Two rotor blades pull outward on opposite sides of a helicopter's hub. This part runs through the hub and ties them together, while both blade grips turn on it to change pitch.

Distances are from the hub's centre, the same on both sides:
- Rubber dampers with an 11.8 mm bore, from 10 to 18 mm.
- Stop rings with a 12.4 mm bore, from 18 to 22 mm, which limit its tilt in the hub.
- Shim rings with a 12.05 mm bore, from 22 to 23 mm, which keep the inner ball bearings off the hub.
- Ball bearings with a 12 mm bore, 5 mm wide, starting at 23 and 48.5 mm.
- A thrust bearing with a 12 mm bore, from 54 to 63 mm. A 1.6 mm washer under an M8 × 16 bolt holds it on the end.
- Each blade pulls with 5 kN at 1000 rpm. For lift, allow 20 N m of bending at the hub.
- Grips and bearings are fitted from both ends.

Forty a year, with no failure allowed.

The bearings share a 12 mm bore, the rubber stretches over it, and all of them go on from an end, so a plain 12 mm bar without shoulders is enough. It also suits centreless grinding, which gives one true diameter over the whole length.

The length is 2 × 63 = 126 mm, so the washers meet the ends and the thrust bearings together. Each end has an M8 thread 17 mm deep; the bolt reaches 14.4 mm into it and can't bottom.

The weakest section in tension is at the threads: π/4 × (12² − 8²) = 63 mm², so 5 kN gives 80 MPa. At the hub the bar is solid: 5000 / 113 = 44 MPa of pull, and 20 N m over 170 mm³ adds 118 MPa.

The pull comes back with every flight, but in forward flight the bending swings with every turn, 60,000 times an hour. So I use 42CrMo4, quenched and tempered before machining. Its endurance limit in bending is about 500 MPa, and rubbing under the bearings' rings may halve that; 44 + 118 = 162 MPa stays below even so. The ends are faced, chamfered by 0.5 mm and tapped, and the bar is ground last.

CAD program (FreeCAD, mm):

```python
"""Spindle."""

import FreeCAD as App
import Part
from FreeCAD import Vector

PITCH = {2: 0.4, 2.5: 0.45, 3: 0.5, 4: 0.7, 5: 0.8, 6: 1.0, 8: 1.25}
THRUST_MAIN = (12, 26, 9)
SPINDLE_D = 12
GRIP_SEATS = (48.5, 54)  # the outer bearing and the thrust bearing start here
SPINDLE_END = GRIP_SEATS[1] + THRUST_MAIN[2]
Z = Vector(0, 0, 1)
BOTH = (-1, 1)


def plain_bar(d, start, end, edge):
    r = d / 2
    profile = [(0, start), (r - edge, start), (r, start + edge), (r, end - edge), (r - edge, end), (0, end)]
    points = [Vector(x, 0, z) for x, z in profile]
    face = Part.Face(Part.makePolygon(points + points[:1]))
    return face.revolve(Vector(0, 0, 0), Z, 360)


def hole(shape, d, depth, point, way):
    return shape.cut(Part.makeCylinder(d / 2, depth, point, way * -1))


def tapped(shape, d, depth, point, way):
    """A blind thread, with its core drilled three pitches deeper."""
    shape = hole(shape, d, depth, point, way)
    return hole(shape, round((d - PITCH[d]) * 20) / 20, depth + 3 * PITCH[d], point, way)


spindle = plain_bar(SPINDLE_D, -SPINDLE_END, SPINDLE_END, 0.5)
for side in BOTH:
    spindle = tapped(spindle, 8, 17, Vector(0, 0, side * SPINDLE_END), Z * side)

result = spindle.removeSplitter()
Part.show(result)
```
